Please design the part that finishes the top rear edge of a grab's shell. The shell is 800 mm wide over its sides. Its back plate, 4 mm thick, runs up to this edge and stops there along the whole width. From each side a band 8 mm thick and 58 mm high comes to the corner, with its outer face flush with the shell's side. The bands stop 2 mm before the inside of the back plate, so the corner is yours to close.

Without it the plate's edge is free to buckle when the grab knocks against a truck body or a trench wall. Soil slides over it at each emptying. It is painted, stays outdoors, and must be joined for good to plate and bands. The yearly need is 800.

A plain flat bar does this, 800 × 58 × 8 mm in S355. It sees knocks more than digging, so it needs no wear steel.

At 8 mm it is twice as thick as the back plate, and so eight times as stiff against bending for the same height. The thickness also leaves a ledge of about 2 mm on each side of the plate's end, where the weld can sit. The height follows the side bands, so the rim runs round level.

The bar spans the full width and the bands butt against its inner face, which closes each corner with one straight seam. Both ends have a 4 mm bevel on the inner face, for the seam with each band runs along that edge and the bevel is the groove for its weld. On the outer face the bevel would begin 4 mm from the seam and leave it no groove. The outer edges there are only broken by 0.5 mm. The long edges are broken by 0.5 mm for the paint. It is laser cut with the shell's other plates.

CAD program (OpenSCAD, mm):

```openscad
// Rear rim.

$fn = 96;

SEAM = 4;  // bevel along the welds that show on the shells; the beads that fill them are not drawn
BREAK = 0.5;  // open cut edges are broken before painting
WIDTH = 800;
BAND_T = 8;
BAND_H = 58;
eps = 0.01;

// Section across the band, y by z, with its long edges broken.
module band_section() {
    polygon([
        [BREAK, 0], [BAND_H - BREAK, 0],
        [BAND_H, BREAK], [BAND_H, BAND_T - BREAK],
        [BAND_H - BREAK, BAND_T], [BREAK, BAND_T],
        [0, BAND_T - BREAK], [0, BREAK]
    ]);
}

// Section along the band, x by z, with the ends broken on the outer face.
module rim_section() {
    polygon([
        [-WIDTH / 2 + SEAM, 0], [WIDTH / 2 - SEAM, 0],  // on the inner face, where the bands butt
        [WIDTH / 2, SEAM], [WIDTH / 2, BAND_T - BREAK],
        [WIDTH / 2 - BREAK, BAND_T], [-WIDTH / 2 + BREAK, BAND_T],
        [-WIDTH / 2, BAND_T - BREAK], [-WIDTH / 2, SEAM]
    ]);
}

module rim() {
    intersection() {
        rotate([90, 0, 90])
            linear_extrude(WIDTH + 2 * eps, center = true)
                band_section();
        translate([0, BAND_H + eps, 0])
            rotate([90, 0, 0])
                linear_extrude(BAND_H + 2 * eps)
                    rim_section();
    }
}

rim();
```
